Round the spinning nozzle bar stands a steel guard, a tube 139.7 mm across with a 4 mm wall. It needs a base that carries it on the head's neck and still lets things out: 135 l/min of water and broken concrete come back off the wall.

Datum: the neck's flange face, on the spindle's axis. The flange is 88 across, with four M5 threads on a 78 mm circle at 45° to the head's sides. A 44 mm nose stands 4 mm out of it. The guard tube starts 4 mm above the flange and is joined to your part for good. The nozzle bar's arms turn 30 mm above the flange. The bar is 104 mm long and unscrews from the spindle.

The guard gets knocked against the wall now and then. The crew takes it off with a hand tool. 25 a year.

A closed disc would fill with rubble, so the base is a ring with four spokes. The gap between the 88 mm ring and the tube's inside is 22 mm wide, and the spokes are 16 mm wide. Of π(65.85² − 44²) = 7540 mm² they cover 1400, so four fifths stay open.

The spokes stand at 45°, in line with the four screws, so a knock on the guard goes straight into a screw and not round the ring. They end 1 mm inside the tube's outside, which leaves a step for the weld.

The thickness is 4 mm, level with the nose's end, which passes a 45 mm hole. The screw holes are 5.5. The nozzle bar doesn't pass through the 45 mm hole, so the crew unscrews the bar from the spindle first, and then undoes the guard's four screws. It is a flat outline, laser-cut from S355, welded to the tube and then painted. It is cheap enough to replace together with the guard.

CAD program (FreeCAD, mm):

```python
"""Shroud floor."""

import math
import FreeCAD as App
import Part
from FreeCAD import Vector


def bolt_circle(radius, count, start=0):
    angles = [math.radians(start + 360 * k / count) for k in range(count)]
    return [(radius * math.cos(a), radius * math.sin(a)) for a in angles]


CLEAR = {3: 3.4, 4: 4.5, 5: 5.5, 6: 6.6, 8: 9, 10: 11, 12: 13.5, 16: 17.5, 20: 22}
NECK_FLANGE_D = 88
NECK_HOLES = bolt_circle(39, 4, 45)
NECK_NOSE_D = 44
SHROUD_D = 139.7
SHROUD_T = 4
SPOKE_W = 16


def round_holes(shape, d, *centres):
    """Cuts round holes through the floor."""
    holes = [Part.makeCylinder(d / 2, SHROUD_T + 2, Vector(x, y, -1)) for x, y in centres]
    return shape.cut(holes)


spoke = Part.makeBox(SHROUD_D, SPOKE_W, SHROUD_T, Vector(-SHROUD_D / 2, -SPOKE_W / 2, 0))
disc = Part.makeCylinder(SHROUD_D / 2 - 1, SHROUD_T)
spokes = [spoke.rotated(Vector(0, 0, 0), Vector(0, 0, 1), a).common(disc) for a in (45, 135)]

# Turned so that the seam of the flange lies inside a spoke
flange = Part.makeCylinder(NECK_FLANGE_D / 2, SHROUD_T)
flange = flange.rotated(Vector(0, 0, 0), Vector(0, 0, 1), 45)

floor = flange.multiFuse(spokes).removeSplitter()
floor = round_holes(floor, NECK_NOSE_D + 1, (0, 0))
floor = round_holes(floor, CLEAR[5], *NECK_HOLES)

result = floor
Part.show(result)
```
